- Ties the front and rear motor arms together on one side of a quadcopter, so that they don't sway in plan.
- It lies on the arms' flat tops, which are level with each other.
- Threads for M3 screws in the arms, in mm from the frame's middle (x toward the tail, y outward): front (-76.5, 123) and (-81, 129.5); rear (88, 111.5) and (93.5, 118).
- Propellers turn 34 mm above the arms' tops, and their wash blows down past this part.
- Load: a motor's torque reaction, up to 0.62 N m about its upright axis; also knocks in hard landings.
- Two a craft, one each side: 20,000 a year.

The part should be stiff in its own plane and small in the propeller wash, so a narrow flat strip does it. Two screws at each end let it carry bending as well as pull.

If all of the 0.62 N m bent the strip at its narrowest, 5.3 mm wide and 2 mm thick, the stress would be 620 / (2 x 5.3² / 6) = 66 MPa. That is low for aluminium 7075-T6.

The strip is pierced and blanked in one die, tumbled and anodised. It is flat and has no handed features, so the same piece turned over fits the other side. The ends are rounded at 4 mm about each screw, which leaves 2.4 mm of metal round the 3.2 mm holes. Midway there is a 13.6 mm ring with a 4.5 mm hole.

CAD program (FreeCAD, mm):

```python
"""Side brace. The origin is the ring's centre on the underside, 121 mm outward from the frame's middle."""

import math
import FreeCAD as App
import Part
from FreeCAD import Vector

PLATE_T = 2
FRONT_BRACE = [(-76.5, 123), (-81, 129.5)]
REAR_BRACE = [(88, 111.5), (93.5, 118)]
M3_HOLE = 3.2
BRACE_RING, BRACE_RING_D, BRACE_HOLE = (0, 121), 13.6, 4.5
BRACE_END_R = 4
BRACE_INNER = [(-69, 118.4, -4), (-8.4, 115.5, -3), (*BRACE_RING, BRACE_RING_D / 2), (8.8, 114.4, -3), (80, 108.8, -4)]
BRACE_OUTER = [(48, 321, -200), (8.6, 126.2, -3), (*BRACE_RING, BRACE_RING_D / 2), (-8.2, 127.6, -3), (-20, 325, -200)]


def taut(circles):
    """The face inside a line drawn counter-clockwise round the circles."""
    pairs = list(zip(circles, circles[1:] + circles[:1]))
    ways = [math.atan2(b[1] - a[1], b[0] - a[0]) + math.asin((a[2] - b[2]) / math.dist(a[:2], b[:2])) for a, b in pairs]
    touch = lambda c, way: Vector(c[0] + c[2] * math.sin(way), c[1] - c[2] * math.cos(way), 0)
    edges = []
    for (a, b), before, way in zip(pairs, ways[-1:] + ways, ways):
        hand = math.copysign(1, a[2])
        wrap = hand * (hand * (way - before) % math.tau)
        edges.append(Part.Arc(touch(a, before), touch(a, before + wrap / 2), touch(a, way)).toShape())
        edges.append(Part.LineSegment(touch(a, way), touch(b, way)).toShape())
    return Part.Face(Part.Wire(edges))


ends = lambda holes: [(*p, BRACE_END_R) for p in holes]
brace = taut([*ends(FRONT_BRACE[::-1]), *BRACE_INNER, *ends(REAR_BRACE), *BRACE_OUTER]).extrude(Vector(0, 0, PLATE_T))
holes = [Part.makeCylinder(M3_HOLE / 2, PLATE_T + 2, Vector(x, y, -1)) for x, y in FRONT_BRACE + REAR_BRACE]
holes.append(Part.makeCylinder(BRACE_HOLE / 2, PLATE_T + 2, Vector(*BRACE_RING, -1)))
brace = brace.cut(holes)

result = brace.translated(Vector(0, -BRACE_RING[1], 0))
Part.show(result)
```
